Joins a large gear and a ball nut to the bearing they turn in, inside a robot's lift.

- Datum: the bearing's lower face, axis upright. Sizes in mm.
- Bearing: four-point, bore 170, height 22; its inner ring must be clamped.
- From below: round nut M168 × 2, 16 high.
- A fixed plate, bore 200, lies round the hub from z = 19 to 27.
- The gear rests at z = 39. Eight M8 screws on 188 come down through ball nut and gear, and reach 15 below the gear.
- The ball nut's body, 155.94 across, hangs down to z = −6.
- Around the round nut the housing's bore is 202.
- Loads: 6.2 kN down, or 24 kN if the lift runs into its upper stop; 800 N m tilting in an emergency stop; 57 N m of torque, 85 at peak.
- Greased, enclosed; 400 a year.

There are only 7 mm between the ball nut's body and the bearing's bore, so the hub is a thin sleeve with a flange, and it has to be steel. I turn it from C45 and grind the bearing seat to 170.03 mm for a light press fit.

The flange is 208 mm across and 11 mm thick, from z = 28 to 39, 1 mm above the fixed plate. It is tapped right through for the eight screws. Below it a 178 mm shoulder rests on the bearing's inner ring. The shelf's weight thus goes from flange to shoulder to ring and never through the thin lower sleeve.

That sleeve carries the clamping thread, and the pull on the lifting side when the shelf tilts. A relief of 165 mm diameter runs from z = −3 to 1, so the round nut seats on the ring and not on the end of the thread. It leaves 4.5 mm of wall over the 156 mm bore. The flange is wider than the fixed plate's bore, so that plate goes on before the bearing.

CAD program (CadQuery, mm):

```python
"""Gear hub, upright. Heights here are from the floor under the robot: the bearing's lower face, z = 0 in the brief, is at z = 166."""

import math
import cadquery as cq

BEARING_BORE = 170
BEARING_W = 22
BEARING_Z = 166
HUB_FLANGE_Z = 194
HUB_THREAD = 168
HUB_D = 208
HUB_END = 148
GEAR_Z = 205
NUT_D = 156
NUT_PCD = 188
BEARING_PRESS = 0.03

GEAR_HUB = [(NUT_D / 2, HUB_END), (HUB_THREAD / 2, HUB_END, 1.5), (HUB_THREAD / 2, BEARING_Z - 3), (HUB_THREAD / 2 - 1.5, BEARING_Z - 3), (HUB_THREAD / 2 - 1.5, BEARING_Z + 1),
           ((BEARING_BORE + BEARING_PRESS) / 2, BEARING_Z + 1, 0.5), ((BEARING_BORE + BEARING_PRESS) / 2, BEARING_Z + BEARING_W), (89, BEARING_Z + BEARING_W), (89, HUB_FLANGE_Z),
           (HUB_D / 2, HUB_FLANGE_Z, 0.5), (HUB_D / 2, GEAR_Z, 0.5), (NUT_D / 2, GEAR_Z, 1)]


def broken(section):
    """A turned section with its chamfers worked out."""
    points = []
    for k, (r, z, *size) in enumerate(section):
        for other in (section[k - 1], section[(k + 1) % len(section)]) if size else ():
            share = size[0] / math.dist((r, z), other[:2])
            points.append((r + (other[0] - r) * share, z + (other[1] - z) * share))
        if not size:
            points.append((r, z))
    return points


hub = (
    cq.Workplane("XZ")
    .polyline(broken(GEAR_HUB))
    .close()
    .revolve(360, (0, 0, 0), (0, 1, 0))
    .faces(">Z")
    .workplane(origin=(0, 0, GEAR_Z))
    .polarArray(NUT_PCD / 2, 0, 360, 8)
    .hole(8, GEAR_Z - HUB_FLANGE_Z)
)

result = hub
```
